Two microphones sit on a circuit board behind the front of a robot's head. Each needs a sealed path to its sound port, so that it does not hear the speakers inside the case.

- Board and front panel are parallel, 5 mm apart once the board is screwed down.
- Microphones: 14 mm left and right of the middle. Each must lie wholly within the seal.
- Ports: 3 mm holes in the panel, 12.5 mm from the middle, at the same height.
- The flange of a touch key ends 8.2 mm from the middle and must stay free.
- The part is stuck to the panel, and the board closes on it. Two small screws in plastic hold the board, so the push must be light.
- Dry, indoors.
- 2,000 a year.

A short rubber tube between panel and board is all this needs. I cut it from extruded EPDM tube, since a moulding tool would add nothing to a plain ring.

The length is 6 mm for a 5 mm gap. The squeeze of 1 mm seals both ends and takes up a bowed board, and soft rubber keeps the push on the small screws low. The tube must be ordered in 40 Shore A: with a modulus of about 1.7 N/mm², a squeeze of one sixth on 40 mm² pushes with 11 N a ring. Common tube of 70 Shore A would push about three times as hard.

The ring is centred on the microphone, but the port lies 1.5 mm nearer the middle. A bore of 7 mm reaches from 10.5 to 17.5 mm, and the port from 11 to 14 mm, so the hole stays fully open with 0.5 mm to spare. The outside is 10 mm. That gives a wall of 1.5 mm, stiff enough to stand upright under squeeze, and leaves 0.8 mm to the key's flange before the board closes. Rubber keeps its volume, so a ring pressed from 6 to 5 mm swells by up to a tenth, or 0.5 mm on the radius. The flange still has 0.3 mm then. An outside of 11 mm would start only 0.3 mm from the flange, and could press on it by up to 0.2 mm.

CAD program (FreeCAD, mm):

```python
"""Microphone boot."""

import FreeCAD as App
import Part
from FreeCAD import Vector

BOOT_D, BOOT_BORE, BOOT_T = 10, 7, 6  # squeezed to 5, it swells by up to 0.5 on the radius and still clears the touch key's flange

boot = Part.makeCylinder(BOOT_D / 2, BOOT_T)
boot = boot.cut(Part.makeCylinder(BOOT_BORE / 2, BOOT_T))

result = boot
Part.show(result)
```
